Last gear of a toy robot's drive. The same piece turns a wheel clutch in two gearboxes and a kicking cam in the third: 300,000 a year.

Datum: the gear's back face; levels run outward.

- **Driven by:** an 11-tooth nylon pinion, module 0.5, shift 0.25, at 11.25 centres, levels −0.6 to 2.9. The stage is 11:34.
- **Inner support:** a fixed 2 mm steel pin ending between levels 4.3 and 5.3. Another gear on that pin bears on your back face, reaching −0.1.
- **Outer support:** a 6.15 mm hole in the ABS housing, narrowing outward by 0.6° a side, from level 3.0 to at least 6.7.
- **Output:** clutch and cam have hexagonal sockets, 5.1 across flats, tapering 0.6° a side, that bottom at level 14.9. A 2.3 × 8 tapping screw holds them.

It runs at 97 rpm and 38 N·mm, with up to 170 N·mm when a wheel is forced and its clutch slips. The gearbox is greased.

The slipping clutch sets the tooth load: 170 / 8.5 = 20 N at the pitch radius. On a 2.7 mm face of module 0.5, with a form factor near 0.33, that is about 45 MPa. Acetal carries this, and it also runs well on steel, on nylon teeth and in the ABS bearing.

The piece is supported twice. A 2.1 mm bore, 5.5 deep, turns on the pin and clears the longest one. A 6 mm journal runs in the housing. An 8 mm collar ends at level 2.9, so the collar and not the teeth rubs on the housing.

The hexagon is 5 mm across flats and 8 long, from level 6.9 to 14.9. Its corners stay inside the journal's diameter, so it passes through the bearing. At its thin end the torsion is roughly 170 / 22 = 8 MPa. It has a screw hole in its end, and 1.4 mm of solid plastic parts that from the pin's bore.

The gate sits in a well 0.5 deep in the back, below the face on which the next gear runs.

The model, in CadQuery:

```python
"""Output gear. Its back face, the brief's level 0, lies at z = 20.6; +z runs outward."""

import math
import cadquery as cq

FIT_DRAFT = math.tan(math.radians(0.6))  # of holes, and of what fits them
PILOT = 1.85
MODULE, SHIFT = 0.5, 0.25
WHEEL_TEETH = 34
PIN_LENGTH = 20
PIN_BORE = 2.1
OUTPUT_FACE = 2.7
GEAR_STEP = 3.0
END_PLAY = 0.1
PIN_AT = 6
SECOND_AT = 14.6
OUTPUT_AT = SECOND_AT + 2 * GEAR_STEP
STACK_END = SECOND_AT + 3 * GEAR_STEP
HEX_AT, HEX_END = 27.5, 35.5
JOURNAL = 6
OUTPUT_HEX = 5
GATE_SUNK = 0.5
GATE_WELL = 2.4
GATE_WELL_R = 5


def turned(at, *levels):
    """A round solid through (level, diameter) pairs."""
    profile = [(0, levels[0][0]), *((d / 2, w) for w, d in levels), (0, levels[-1][0])]
    return cq.Workplane("XZ", origin=(*at, 0)).polyline(profile).close().revolve(360, (0, 0, 0), (0, 1, 0))


def bore(at, mouth, floor, d, draft=0.0):
    """A hole for a pin or peg, d across behind its lead-in."""
    lead = math.copysign(0.3, floor - mouth)
    return turned(at, (mouth - lead / 30, d + 0.6), (mouth + lead, d), (floor, d - 2 * draft * abs(floor - mouth - lead)))


def pilot(at, mouth, floor):
    """A cored hole for a tapping screw."""
    return bore(at, mouth, floor, PILOT + 0.05, FIT_DRAFT)


def teeth(module, count, shift=0.0, level=0.0):
    """The outline of a 20 degree involute gear, with a tooth on +x and backlash for moulding."""
    pitch, pressure = module * count / 2, math.radians(20)
    base, root, tip = pitch * math.cos(pressure), pitch - module * (1.25 - shift), pitch + module * (1 + shift)
    middle = base + 0.4 * (tip - base)

    def involute(a):
        return math.tan(a) - a

    def half(r):
        return (math.pi / 2 + 2 * shift * math.tan(pressure) - 0.08) / count + involute(pressure) - involute(math.acos(min(base / r, 1)))

    outline = cq.Workplane("XY", origin=(0, 0, level))
    for k in range(count):

        def at(r, side):
            angle = 2 * math.pi * k / count + side * half(r)
            return r * math.cos(angle), r * math.sin(angle)

        outline = outline.lineTo(*at(root, -1)) if k else outline.moveTo(*at(root, -1))
        outline = (
            outline.lineTo(*at(base, -1))
            .threePointArc(at(middle, -1), at(tip, -1))
            .lineTo(*at(tip, 1))
            .threePointArc(at(middle, 1), at(base, 1))
            .lineTo(*at(root, 1))
        )
    return outline.close()


O = (0, 0)


def gate_well(back, at=(GATE_WELL_R, 0)):
    """In a flat underside."""
    return turned(at, (back, GATE_WELL), (back + GATE_SUNK, GATE_WELL - GATE_SUNK))


def hex_draft(level):
    return FIT_DRAFT * (level - HEX_AT)


def over_corners(across):
    return 2 * across / math.sqrt(3)


collar = STACK_END - END_PLAY
wheel = teeth(MODULE, WHEEL_TEETH, -SHIFT, OUTPUT_AT).extrude(OUTPUT_FACE)
journal = turned(O, (OUTPUT_AT + 1, 8), (collar, 8), (collar, JOURNAL), (HEX_AT, JOURNAL - 2 * FIT_DRAFT * (HEX_AT - collar)))
output_hex = (
    cq.Workplane("XY", origin=(0, 0, HEX_AT))
    .polygon(6, over_corners(OUTPUT_HEX))
    .workplane(offset=HEX_END - 0.4 - HEX_AT)
    .polygon(6, over_corners(OUTPUT_HEX - 2 * hex_draft(HEX_END - 0.4)))
    .workplane(offset=0.4)
    .polygon(6, over_corners(OUTPUT_HEX - 2 * 0.35))
    .loft(ruled=True)
)

result = (
    wheel.union(journal)
    .union(output_hex)
    .cut(bore(O, OUTPUT_AT, PIN_AT + PIN_LENGTH + END_PLAY, PIN_BORE))
    .cut(pilot(O, HEX_END, HEX_AT))
    .cut(gate_well(OUTPUT_AT))
)
```
